Carry all the electronics of a washing robot as one bench-built unit inside a sealed box, 294 × 230 mm inside, that hangs lid down; 200 a year. From the box's centre, four M4 bosses 8 mm high lie at (±80, ±97), the lid's screw bosses, 12 mm across and as high as the walls, stand at (±142, ±110), and the units' M3 screws lie in pairs along y: motor drivers at (±112, -54 ±42) and (-48, -54 ±42), converter (112, 54 ±42), fuses (62, -72 ±24), contactor (56, -12 ±22), bus block (6, -2 ±19) and receiver (-112, 54 ±24). A circuit board stands on six press-in standoffs for 4.2 mm holes at (±55, 27), (±55, 97), (0, 47) and (0, 77), and the drivers shed their heat through their bases.

Nuts under the panel couldn't be reached once it is in the box, so the panel itself holds the threads. I choose 3 mm 5052-H32: six turns of an M3 thread, and enough metal to grip the pressed standoffs. The 8 mm bosses leave space for screw tips beneath.

It stays flat and is laser cut in one pass, then its sixteen M3 holes are threaded. The surface is left bare, because paint under the drivers would hold back their heat; the plate spreads it and passes it to the box through the bosses.

At 280 × 206 mm with 6 mm corners, it leaves 7 mm at each end, 12 mm along the front and rear walls and 3 mm beside the lid's bosses. That is room to lower the finished unit in by its edges. Four 4.5 mm holes take the M4 screws.

The model, in CadQuery:

```python
"""Mounting panel. x and y start at the box's centre, y running from its front wall to its rear one; z points from the bosses to the lid, so down once the box hangs."""

import cadquery as cq

SIDES = (-1, 1)  # left, right
CLEAR = {3: 3.4, 4: 4.5, 5: 5.5, 6: 6.6, 8: 9}  # ISO 273 medium
PANEL_W = 280
PANEL_L = 206
PANEL_T = 3
PANEL_SCREWS = [(u * 80, v * 97) for u in SIDES for v in SIDES]
PORTS = {"left": ("Left motor", -112), "brush": ("Brush motor", -48), "right": ("Right motor", 112), "pack": ("Pack", 50), "antenna": ("Antenna", -88), "valve": ("Valve signal", -30),
         "sensors": ("Sensor signal", 0), "stop": ("Stop signal", 30), "main": ("Main signal", 78)}  # the sockets in the box's front wall: kind, x; each driver stands in line with its motor's socket
MODULES = {"driver": (56, 76, 28), "converter": (56, 76, 24), "fuse": (24, 40, 24), "contactor": (40, 36, 30), "bus": (44, 30, 24), "receiver": (32, 40, 14)}
MODULE_AT = {"driver": [(PORTS[name][1], -54) for name in ("left", "right", "brush")], "converter": [(112, 54)], "fuse": [(62, -72)], "contactor": [(56, -12)], "bus": [(6, -2)],
             "receiver": [(-112, 54)]}
MODULE_EAR = 4  # from a module's end to its screw
BOARD_Y = 62
BOARD_HOLES = [(u * 55, v * 35) for u in SIDES for v in SIDES] + [(0, v * 15) for v in SIDES]

MODULE_SCREWS = [(x, y + v * (MODULES[kind][1] / 2 + MODULE_EAR)) for kind, places in MODULE_AT.items() for x, y in places for v in SIDES]

panel = (
    cq.Workplane("XY")
    .rect(PANEL_W, PANEL_L)
    .extrude(PANEL_T)
    .edges("|Z")
    .fillet(6)
    .faces(">Z")
    .workplane(origin=(0, 0, PANEL_T))
    .pushPoints(PANEL_SCREWS)
    .hole(CLEAR[4])
    .pushPoints(MODULE_SCREWS)
    .hole(3)
    .pushPoints([(x, BOARD_Y + y) for x, y in BOARD_HOLES])
    .hole(4.2)
)

result = panel
```
